Four hundred of these short pivots are needed a year, four for each hull-cleaning robot. Each is fixed in a blind hole in an aluminium block, 20 mm in diameter and 20.5 mm deep, and turns in a plain bush in the wall beside it. Measured outward from the block's face, the bush begins at 0.1 mm and ends at 11.6; its bore is 20.05 mm, and its body lies in the wall from 1.6 on. The pivot swings 6 degrees each way, slowly, and is wet with sea water. Steering loads it sideways with up to 4 kN in the middle of the wall, 6.6 mm from the block. An arrested fall, with 6 kN on one safety wire, loads it sideways at the same place with 14 kN, and it must hold. Thrust along its axis goes past it.

A small swing in salt water asks for a surface that stays smooth without grease, so I turn the pivot from 316 bar and passivate it. It is 32 mm long: 20 in the block and 12 outside, so all but the last 0.1 mm of the bush runs on the full diameter, ahead of the end's chamfer.

Its two halves need different fits. The inner one is 19.97 mm, a slip fit for retaining compound. The outer one is 19.90 mm and has 0.15 mm of play in the bush. A small cone joins them just inside the block's face.

A 10 mm bore runs right through. The hole in the block is blind, and without a vent the trapped air would push the pivot back out while the compound sets. The bore costs little strength: 4 kN at 6.6 mm bend the tube with 36 MPa. The bush bears 20 MPa. In an arrested fall, 14 kN bend the tube with 128 MPa, where 316 yields at 205, and press the bush with 70 MPa, of the 80 that it can take. Both hold.

The part in FreeCAD (millimetres):

```python
"""Trunnion. Its inner end is at z = 0, the block's face at z = 20, and the bush lies beyond that."""

import FreeCAD as App
import Part
from FreeCAD import Vector

LEAD = 0.5  # lead-in chamfer
SLIP = 0.03
PLAY = 0.1


def stepped(z, *steps, bore=False):
    """A turned contour (r, z) from z upward. A step is (diameter, end) or, for a cone, (diameter, end, diameter there). Each free corner gets the lead-in."""
    points, way = [], 1 if bore else -1
    for k, (d, end, *cone) in enumerate(steps):
        last = cone[0] if cone else d
        before = steps[k - 1][2 if len(steps[k - 1]) > 2 else 0] if k else None
        after = steps[k + 1][0] if k + 1 < len(steps) else None
        opens = [not cone and d > 0 and (other is None or (other - d) * way > 2 * LEAD) for other in (before, after)]
        points += [(d / 2 + way * LEAD, z), (d / 2, z + LEAD)] if opens[0] else [(d / 2, z)]
        points += [(last / 2, end - LEAD), (last / 2 + way * LEAD, end)] if opens[1] else [(last / 2, end)]
        z = end
    return [p for k, p in enumerate(points) if not k or p != points[k - 1]]


ROLL_BUSH = (20, 23, 11.5, 30, 1.5)
TRUNNION_L = 32
TRUNNION_DEPTH = 20
TRUNNION_BORE = 10
TRUNNION_OUTSIDE = stepped(0, (ROLL_BUSH[0] - SLIP, TRUNNION_DEPTH - 1), (ROLL_BUSH[0] - SLIP, TRUNNION_DEPTH, ROLL_BUSH[0] - PLAY), (ROLL_BUSH[0] - PLAY, TRUNNION_L))
TRUNNION_INSIDE = stepped(0, (TRUNNION_BORE, TRUNNION_L), bore=True)


def turned(outside, inside):
    """The half section between two contours, to be revolved about z."""
    points = [Vector(r, 0, z) for r, z in outside + inside[::-1]]
    return Part.Face(Part.makePolygon(points + points[:1]))


trunnion = turned(TRUNNION_OUTSIDE, TRUNNION_INSIDE).revolve(Vector(0, 0, 0), Vector(0, 0, 1), 360)

result = trunnion
Part.show(result)
```
